Two of these hang each lighting beam from the cross-members above it, 10,000 a year. Put the datum on the hanging bolt's axis, level with the underside of the beam's lips, with x along the beam toward its middle. The beam is a channel, 39.2 mm wide and 29.2 mm high inside, with 1.2 mm lips leaving a 21.6 mm gap. It starts at x = 20 mm in long bays and x = 0 in short ones. A 2.5 mm plate lies on the lips, and the cross-member rests on it at x = 0. M6 bolts come down at x = 0, 40 and 80 mm and reach up to 18.8 mm below the datum, where no nut can be held. The last two squeeze the lips with 2 kN each. The first carries up to 310 N and must tighten solidly though no lip lies there. A slack beam may slide 30 mm at most. A slot in the beam's floor at x = 80 mm needs a way through above it.

No nut can be held inside the beam, so the part carries the threads. It is a U on its side in 3 mm steel, 120 mm long, 37.5 mm wide and 28 mm high. The upper flange is tapped M6 three times, with three turns each. The lower flange stays 6 mm clear of the bolt ends and nearly fills the beam's height, so a slack beam cannot tilt far. It has 9 mm holes near both ends, one of them over the beam's slot.

Round the hanging bolt a 16 mm seat is pressed up 1.2 mm, level with the tops of the lips, so the plate is clamped on solid metal. A 5 mm peg, 12 mm beyond that bolt, meets a lip after 29.5 mm of slip.

The seat and peg need a soft steel, so it is DC01. A progressive die presses them in the flat, then forms both flanges. Tapping follows, and the threads are masked for powder coating.

The model, in CadQuery:

```python
"""Connector. A U on its side, open toward -x; origin at the middle hole, on the top face.

The brief's x is y here: the beam's middle lies toward +y, the hanging bolt at y = -40.
"""

import cadquery as cq

M6 = 6
CORNER_R = 3
CHANNEL_T = 1.2
CLAMP_PITCH = 40
CLAMP_L = 3 * CLAMP_PITCH
CONNECTOR_W, CONNECTOR_H, CONNECTOR_T, CONNECTOR_R = 37.5, 28, 3, 2
CONNECTOR_BACK = 19  # bolt line to the back of the web
CONNECTOR_HOLE_D = 9  # in the lower flange
SEAT_D = 16  # pressed up as high as a lip is thick, so the hanging bolt clamps cross-member, plate and connector solid
STOP_D, STOP_X, STOP_PAST = 5, -13, 12  # a half-sheared peg past the hanging bolt stops the lip of a slack channel
CLAMP_HOLES = [(0, k * CLAMP_PITCH) for k in (-1, 0, 1)]  # the first takes the hanging bolt
STOP = (STOP_X, -CLAMP_PITCH - STOP_PAST)

t, r = CONNECTOR_T, CONNECTOR_R
front = CONNECTOR_BACK - CONNECTOR_W
cavity = (
    cq.Workplane("XY", origin=(front, 0, t - CONNECTOR_H))
    .box(CONNECTOR_W - t, CLAMP_L, CONNECTOR_H - 2 * t, centered=(False, True, False))
    .edges("|Y and >X")
    .fillet(r)
)
connector = (
    cq.Workplane("XY", origin=(front, 0, -CONNECTOR_H))
    .box(CONNECTOR_W, CLAMP_L, CONNECTOR_H, centered=(False, True, False))
    .edges("|Y and >X")
    .fillet(r + t)
    .cut(cavity)
    .edges("|Z and <X")
    .fillet(CORNER_R)
)

# each form stands up above and leaves its hollow below
seat = cq.Workplane(
    obj=cq.Solid.makeCone(SEAT_D / 2 + CHANNEL_T, SEAT_D / 2, CHANNEL_T)
).translate((*CLAMP_HOLES[0], 0))
stop = cq.Workplane("XY").center(*STOP).circle(STOP_D / 2).extrude(CHANNEL_T)
for form in (seat, stop):
    connector = connector.union(form).cut(form.translate((0, 0, -t)))

result = (
    connector
    .copyWorkplane(cq.Workplane("XY", origin=(0, 0, CHANNEL_T)))
    .pushPoints(CLAMP_HOLES)
    .hole(M6, t + CHANNEL_T)  # tapped M6
    .copyWorkplane(cq.Workplane("XY", origin=(0, 0, t - CONNECTOR_H)))
    .pushPoints(CLAMP_HOLES[::2])
    .hole(CONNECTOR_HOLE_D, t)
)
```
